Two cross walls calm the slurry in a mobile tank and prop its top against 0.08 bar of vacuum; we need 300 a year. The tank is 828 mm wide and 406 high inside, with bottom corners bent to a 3 mm radius, and each cross wall props up to 455 mm of its length.

From the middle of the tank's floor, a 48.3 mm pipe passes at 137 up, a 21.3 mm pipe at 136 left and 297 up (through the front wall only), and two 10 mm pipes at 45 either side and 349 up. A 17.2 mm pipe crosses the front one at 142 right and 358 up, and is fitted before the tank's end walls. Slurry must run freely to a single outlet in the floor, air must pass along the ceiling, and a hose jet must reach every chamber.

The top pushes down with 0.455 × 0.828 m × 8 kPa = 3.0 kN, which a standing sheet carries easily. I use 3.04 mm 304 stainless, laser-cut flat, and one pattern for both places; the rear one simply has a spare hole for the 21.3 mm pipe.

Two gaps 290 mm wide and 95 high at the floor let the slurry drain. Above them are two windows 210 high, one 300 wide and one 200, for flow and for the hose jet. The wider one also passes the 17.2 mm pipe without a hole of its own. Altogether just under half the area is open. Two notches 12 mm deep at the ceiling let air through when the tank is nearly full.

The other pipes get holes 0.2 mm over size, so they are held and can be welded. The bottom corners are cut off by 2.2 mm to clear the tank's bends.

CAD program (build123d, mm):

```python
"""Baffle. z = 0 is the ground, 63.04 below the tank's floor; x points left from the tank's middle."""

from build123d import *

SIDES = (-1, 1)  # right, left
SHEET = 3.04
TANK_HALF = 417
TANK_TOP = 472
TANK_LOW = 60
INNER, FLOOR_Z, CEILING_Z = TANK_HALF - SHEET, TANK_LOW + SHEET, TANK_TOP - SHEET
AXLE_Z = 200
CONDUIT_D = 48.3
PIPE_PLAY = 0.2
AIR_D = 21.3
AIR_X = 136
AIR_Z = 360
WATER_PIPE_D = 10
WATER_PIPE_X = 45
WATER_PIPE_ZS = (160, 412)
FRONT_WATER_HOLES, REAR_WATER_HOLES = ([(side * WATER_PIPE_X, z, WATER_PIPE_D) for side in SIDES] for z in WATER_PIPE_ZS)


def tub_inside():
    with BuildSketch() as inside:
        with Locations((0, (FLOOR_Z + CEILING_Z) / 2)):
            Rectangle(2 * INNER, CEILING_Z - FLOOR_Z)
        chamfer(inside.vertices().group_by(Axis.Y)[0], 2.2)
    return inside.sketch


with BuildPart() as baffle:
    with BuildSketch(Plane.XZ):
        add(tub_inside())
        for x, z, d in ((0, AXLE_Z, CONDUIT_D), (AIR_X, AIR_Z, AIR_D), *REAR_WATER_HOLES):
            with Locations((x, z)):
                Circle((d + PIPE_PLAY) / 2, mode=Mode.SUBTRACT)
        for xs, z, w, h in (((-205, 205), FLOOR_Z, 290, 190), ((-220,), 335, 300, 210), ((270,), 335, 200, 210), ((-205, 205), CEILING_Z, 80, 24)):  # drain gaps, windows, air notches
            with Locations(*[(x, z) for x in xs]):
                RectangleRounded(w, h, min(40, h / 2 - 2), mode=Mode.SUBTRACT)
    extrude(amount=SHEET / 2, both=True)

result = baffle.part
```
